Each powered door of a delivery robot turns on an 8 mm shaft, and this gear drives it. It meshes with an idler of 30 teeth, module 0.8, 20° pressure angle, at 24 mm centres and in a 1:1 ratio. The idler's face is 7.8 mm wide. The shaft floats endwise, so the gear's near face lies 0.9 to 1.9 mm inside the idler's.

A slipping clutch limits the torque to 2.5 N m. The gear is fixed to the shaft by a 3 × 14 mm spring pin, 11 mm from the near face. Limit switches further along the train depend on the door's angle, so the pin must always stand the same way to the teeth. The door moves through 96° a few dozen times a day. With four doors per robot, 12,000 are needed a year.

At 12,000 a year, small teeth and a hub in one piece suit pressing and sintering, which gives the tooth form without cutting.

The ratio and centres fix 30 teeth of module 0.8. The face is 7 mm wide, of which at least 5.9 mm stay in mesh when the shaft floats. The tooth force is 2.5 / 0.012 = 208 N, so the root sees about 208 / (5.9 × 0.8 × 0.36) = 122 MPa, which sintered steel bears at so few cycles. I allow 0.15 mm of backlash.

The pin would weaken the teeth, so it goes through a hub, 14 mm across and 8 long, on the far side. Its diameter matches the pin's length. The bore is 8.03 mm, close enough that the pin alone takes up the play.

A cross hole can't be pressed, so it is drilled afterwards, in a jig that locates on a tooth space. That fixes the pin's angle to the teeth. Oil finishes the part.

CAD program (FreeCAD, mm):

```python
"""Door gear."""

import math
import FreeCAD as App
import Part
from FreeCAD import Vector

SIDES = (1, -1)  # the two flanks of a tooth
SHAFT_D = 8
HUB_D, HUB_L, HUB_BORE, CROSS_PIN = 14, 8, SHAFT_D + 0.03, 3  # the gear is pinned to the shaft, without play
MODULE = 0.8
GEAR_TEETH = 30
GEAR_W = 7
BACKLASH = 0.15


def polar(radius, degrees):
    return Vector(radius * math.cos(math.radians(degrees)), radius * math.sin(math.radians(degrees)), 0)


UP = Vector(0, 0, 1)
AHEAD = Vector(0, 1, 0)


def gear_outline(teeth):
    """Involute teeth of 20 degrees, one of them along +x; each flank is an arc through three points of the involute."""
    pitch = MODULE * teeth / 2
    base, tip, root = pitch * math.cos(math.radians(20)), pitch + MODULE, pitch - 1.25 * MODULE

    def rolled(r):
        a = math.acos(base / r)
        return math.degrees(math.tan(a) - a)

    def half(r):
        return 90 / teeth - math.degrees(BACKLASH / 4 / pitch) + rolled(pitch) - rolled(r)

    edges = []
    for k in range(teeth):
        a = 360 * k / teeth
        for s in SIDES:
            edges.append(Part.LineSegment(polar(root, a + s * (half(base) + 0.5)), polar(base, a + s * half(base))).toShape())
            edges.append(Part.Arc(*[polar(r, a + s * half(r)) for r in (base, pitch, tip)]).toShape())
        edges.append(Part.LineSegment(polar(tip, a - half(tip)), polar(tip, a + half(tip))).toShape())
        edges.append(Part.LineSegment(polar(root, a + half(base) + 0.5), polar(root, a + 360 / teeth - half(base) - 0.5)).toShape())
    return Part.Face(Part.Wire(Part.sortEdges(edges)[0]))


wheel = gear_outline(GEAR_TEETH).extrude(UP * GEAR_W)
hub = Part.makeCylinder(HUB_D / 2, HUB_L, Vector(0, 0, GEAR_W))
bore = Part.makeCylinder(HUB_BORE / 2, GEAR_W + HUB_L + 2, Vector(0, 0, -1))
cross_hole = Part.makeCylinder(CROSS_PIN / 2, HUB_D + 2, Vector(0, -HUB_D / 2 - 1, GEAR_W + HUB_L / 2), AHEAD)

result = wheel.fuse(hub).removeSplitter().cut(bore).cut(cross_hole).removeSplitter()
Part.show(result)
```
